Two upright walls, one on each side, close the dark, 40 °C plate chamber of a reader and hold its deck 96 mm above its base. Measured from the front frame's inner face, a partition stands at 326 mm, and base and deck, each 8 mm thick, have 4.5 mm holes for M4 screws on the wall's centre plane at 19 and 229 mm; foam strips 3 mm thick, to be squeezed to 2 mm, seal the wall's two ends. The moving plate stage comes within 12 mm of the centre plane, and a 6 mm foam liner must fit between; one wall carries at most the weight of the whole 35 kg instrument, and 1200 walls are needed a year.

Strength asks little here: 35 kg is 343 N, and on a section of 322 x 8 mm that is 0.13 MPa. The thickness comes from the screws, which enter the wall's edges. In 8 mm plate an M4 thread has 2 mm of metal on each side.

The same 8 mm leaves room inside: 4 mm of wall and 6 mm of liner reach 10 mm from the centre plane, 2 mm short of the stage.

The wall is 96 mm high, and its cut edges seat the deck. It is 322 mm long, which leaves 2 mm at each end for the foam strips; a wall that filled the 326 mm would leave a hard joint that leaks light.

Each long edge has two blind threads, 10 mm deep for 8 mm of screw. The wall is symmetrical about its centre plane, so one part serves both sides. It is laser-cut from aluminium 6061, drilled and tapped in a jig, and anodised black.

CAD program (OpenSCAD, mm):

```openscad
// Side wall. The front frame's inner face is at x = -14, the base's top at z = 38; y = 0 is the wall's centre plane.

$fn = 96;

PLATE = 8;
BASE_Z = 30;
DECK_Z = 134;
FRAME_X = -22;
PARTITION_X = 312;
FLOOR = BASE_Z + PLATE;
DECK = DECK_Z + PLATE;
INSIDE = FRAME_X + PLATE;
STRIP_GAP = 2;
WALL_TIES = [5, 215];  // x of the screws
SCREW = [4, 16];  // M4x16, base and deck
PITCH = 0.7;

module block(x0, x1, y0, y1, z0, z1) {
    translate([x0, y0, z0])
        cube([x1 - x0, y1 - y0, z1 - z0]);
}

module bore(d, z0, z1) {
    translate([0, 0, z0])
        cylinder(d = d, h = z1 - z0);
}

// A thread 2 deeper than the screw, on a core hole 2 deeper again.
module blind_tap(d, length) {
    bore(d, -length - 2, 0);
    bore(d - PITCH, -length - 4, 0);
}

difference() {
    block(INSIDE + STRIP_GAP, PARTITION_X - STRIP_GAP, -PLATE / 2, PLATE / 2, FLOOR, DECK_Z);
    for (x = WALL_TIES) {
        // Base screw
        translate([x, 0, BASE_Z])
            rotate([180, 0, 0])
                blind_tap(SCREW[0], SCREW[1]);
        // Deck screw
        translate([x, 0, DECK])
            blind_tap(SCREW[0], SCREW[1]);
    }
}
```
